A square steel column, 120 mm with an 8 mm wall, stands in the middle of a tool cart and carries a long swinging arm. Design the piece at its foot that joins it to the deck.

The column is mild steel and stands centrally. The deck is a flat 6 mm plate backed by a 16 mm steel pad, 330 mm square, with a 200 mm hole in its middle. The pad can be tapped anywhere outside that hole.

The arm and the tool's reaction together put up to 1.4 kNm of bending into the column's foot, from any direction as the arm swings. The column must come off the cart for transport or repair. Twenty are needed a year, for indoor use.

Because the bending can come from any side, I make the flange round with evenly spaced screws: a 320 mm disc, laser-cut from 20 mm S235 and drilled, which welds to the column without special care.

Six M12 screws stand on a 270 mm circle, in 13.5 mm holes. That puts them over solid pad, outside its 200 mm hole. The hardest-pulled screw takes 4 x 1,400 / (6 x 0.27) = 3.5 kN.

That screw bends the plate over the 75 mm from its centre to the tube's face. Counting only a strip as wide as the tube, the stress is 3,500 x 75 / (120 x 20² / 6) = 33 MPa. Two of the tube's faces have a pair of screws before them, and bending that way is worse: each screw pulls 3,500 x cos 30° = 3.0 kN, 57 mm from the face, so the same strip carries 2 x 3,000 x 57 / 8,000 = 43 MPa. That is under a fifth of the plate's 225 MPa yield.

The screws leave 25 mm to the rim, enough for a 24 mm washer. A 90 mm hole in the middle lies within the tube's 104 mm inside width.

The part in build123d (millimetres):

```python
"""Column flange."""

import math
from build123d import *

clearance = {5: 5.5, 6: 6.6, 8: 9, 10: 11, 12: 13.5}  # ISO 273 medium holes
deck = 1000
flange_d, flange_t, flange_pcd = 320, 20, 270
UP = (0, 0, 1)


def polar(r, angle):
    return r * math.cos(math.radians(angle)), r * math.sin(math.radians(angle))


def circle_of(pcd, count, start=0):
    return [polar(pcd / 2, start + 360 * k / count) for k in range(count)]


def boss(start, way, d, length, mode=Mode.ADD):
    with Locations(Plane(start, z_dir=way)):
        Cylinder(d / 2, length, align=(Align.CENTER, Align.CENTER, Align.MIN), mode=mode)


def through(d, points=((0, 0),)):
    with Locations(*points):
        Hole(d / 2, deck)


with BuildPart() as part:
    boss((0, 0, 0), UP, flange_d, flange_t)
    through(clearance[12], circle_of(flange_pcd, 6))
    through(90)  # vent

result = part.part
```
